Under a strap, a 75 g battery sits on the smooth top plate of a small drone and must not creep.

Sizes in mm from the plate's centre, x toward the tail:
- strap slots begin at y = ±17.6;
- the plate's openings, alike on both sides of the x axis, have corners, each rounded by 0.8 mm, at (-1.1, 6.6), (1.1, 6.6), (3, 13.4), (-3, 13.4); at (-11.7, 7), (-4.4, 3.7), (-7.9, 16), (-11.7, 13.6); and at (6.5, 9.4), (13.2, 12.4), (7.9, 16.6);
- on the centre line the plate is open ahead of x = -14.7 and behind x = 7.9. The rear opening widens from y = ±4.9 there to ±8.7 at x = 15.8.

Keep these openings clear. The battery pulls sideways with 3 N in hard turns and presses with 30 N in a crash. No screws, as nothing hard may touch the battery. Frames built each year: 3,000, with one of these on each.

Grip without hard points asks for rubber. With a friction of 0.6, 5 N of strap force already holds the 3 N. I press the pad in a flat mould, which forms the outline and the texture together, and leave the back smooth for an adhesive film.

The base is 0.85 mm thick. Round pips, 0.8 mm across and 0.2 mm high, stand on it in a grid of 1.1 mm pitch turned 45 degrees. They bite into the battery's soft wrap. Pips are left out near the border, so none is cut in half.

The outline follows the solid parts of the plate. A middle bar runs 17.2 mm to each side and stops just short of the strap slots. Two short arms aft and one flared tongue forward reach between the openings to 13.8 mm aft and forward of the centre. Two windows in the bar match the plate's own. Corners are rounded by 0.6 mm or more, so they are less likely to lift.

The model, in CadQuery:

```python
"""Battery pad."""

import cadquery as cq


def symmetric(half):
    """Closes half an outline with its mirror image about the x axis."""
    return half + [(x, -y, radius) for x, y, radius in reversed(half)]


CORNER = 0.8
PAD_T, PIP_D, PIP_H, PIP_PITCH = 0.85, 0.8, 0.2, 1.1
PAD_OUTLINE = symmetric([(7.7, 4.9, 0.6), (13.8, 8.2, 0.6), (12.4, 11.8, 0.6), (5.9, 8.8, 0.6), (7, 15, 1), (5.8, 17.2, 0.6),
                         (-5.8, 17.2, 0.6), (-7.2, 15, 1), (-4, 3.1, 0.6), (-12, 6.8, 1), (-13.8, 6.8, 0.6)])
PAD_WINDOW = [(-1.1, 6.6, CORNER), (1.1, 6.6, CORNER), (3, 13.4, CORNER), (-3, 13.4, CORNER)]


def outline(corners):
    """A polygon whose corners (x, y, radius) are rounded."""
    points = [corner[:2] for corner in corners]
    sketch = cq.Sketch().polygon(points + points[:1])
    for x, y, radius in corners:
        sketch.reset().vertices(cq.selectors.NearestToPointSelector((x, y, 0))).fillet(radius)
    return sketch.reset()


window = cq.Workplane("XY").placeSketch(outline(PAD_WINDOW)).extrude(PAD_T)
pad = (
    cq.Workplane("XY")
    .placeSketch(outline(PAD_OUTLINE))
    .extrude(PAD_T)
    .cut(window)
    .cut(window.mirror("XZ"))
)

face = pad.faces(">Z").val()
border = cq.Compound.makeCompound(face.Edges())


def has_pip(p):
    """Whether a pip centred at p stands on the pad, clear of its border."""
    point = cq.Vertex.makeVertex(*p.toTuple())
    return face.distance(point) < 1e-6 and border.distance(point) > PIP_PITCH / 2


pips = (
    cq.Workplane("XY", origin=(0, 0, PAD_T))
    .transformed(rotate=(0, 0, 45))
    .rarray(PIP_PITCH, PIP_PITCH, 35, 35)
    .filter(has_pip)
    .circle(PIP_D / 2)
    .extrude(PIP_H)
)

result = pad.union(pips)
```
